Each of a drone's three arms needs a beam from the hub to its pair of rotors, nine a year, and all distances here run outward from the hub's centre. The hub's clamp is 30 mm high and 30.5 mm wide, holds the beam from 78 to 155 mm and has vertical M4 bolts at 95 and 140 mm; a nylon plug, 26.5 mm square, sits inside the beam from 86 to 149 mm, keeps these bolts from crushing it and leaves the leads a channel of 18 x 9 mm on each side; the rotor mount's tongue, 26.6 mm square, enters 43 mm from the beam's outer end at 361 mm, with vertical M4 bolts at 326 and 353 mm. Speed controllers lie against both flanks from 283 to 355 mm, their leads come from the hub inside the beam with plugs of 15.6 x 8.2 mm already on, and the rotors lift with up to 58 N at 405 mm.

Leads inside, a square clamp and flat flanks for the controllers all point to a box section. I take 30 x 30 x 1.5 mm in 6061-T6, sawn to 283 mm. Its 27 mm bore leaves 0.4 mm over the tongue.

The worst section is at the 140 mm bolt, where the moment is 58 x 265 = 15,400 N mm. With the 4.5 mm hole taken out of top and bottom, the modulus is about 1,365 mm³, so the stress is 11 MPa. From the clamp's edge to the rotor axis the beam bends about 0.2 mm.

The leads leave through a 20 mm hole in each flank at 256 mm. A plug measures 17.6 mm across its corners, so it passes. A slit rubber grommet for a 20 mm hole then goes round the leads and into the wall, whose bare edge would chafe them through. The hole's edge lies 17 mm short of the controller, which gives the leads room to turn. It also sits at mid-height, where the wall adds least to the bending strength. All the holes are drilled in one jig, so any arm fits any hub.

The model, in build123d:

```python
"""Arm tube."""

from build123d import *

ROTOR_R = 405
CLEAR = {2.5: 2.7, 3: 3.4, 4: 4.5}  # clearance holes by thread
ARM_S, ARM_WALL, ARM_SPAN = 30, 1.5, (78, 361)
ARM_BOLT_XS = (95, 140)
GROMMET_X = 256
GROMMET_D = 20
TONGUE_BOLT_XS = (-79, -52)
ARM_BOLTS = [(x, 0) for x in ARM_BOLT_XS]

with BuildPart() as arm:
    with BuildSketch(Plane.YZ.offset(ARM_SPAN[0])):
        RectangleRounded(ARM_S, ARM_S, ARM_WALL)
        Rectangle(ARM_S - 2 * ARM_WALL, ARM_S - 2 * ARM_WALL, mode=Mode.SUBTRACT)
    extrude(amount=ARM_SPAN[1] - ARM_SPAN[0])
    with Locations(*ARM_BOLTS, *[(ROTOR_R + x, 0) for x in TONGUE_BOLT_XS]):
        Hole(CLEAR[4] / 2)
    with BuildSketch(Plane.XZ):
        with Locations((GROMMET_X, 0)):
            Circle(GROMMET_D / 2)
    extrude(amount=ARM_S, both=True, mode=Mode.SUBTRACT)

result = arm.part
```
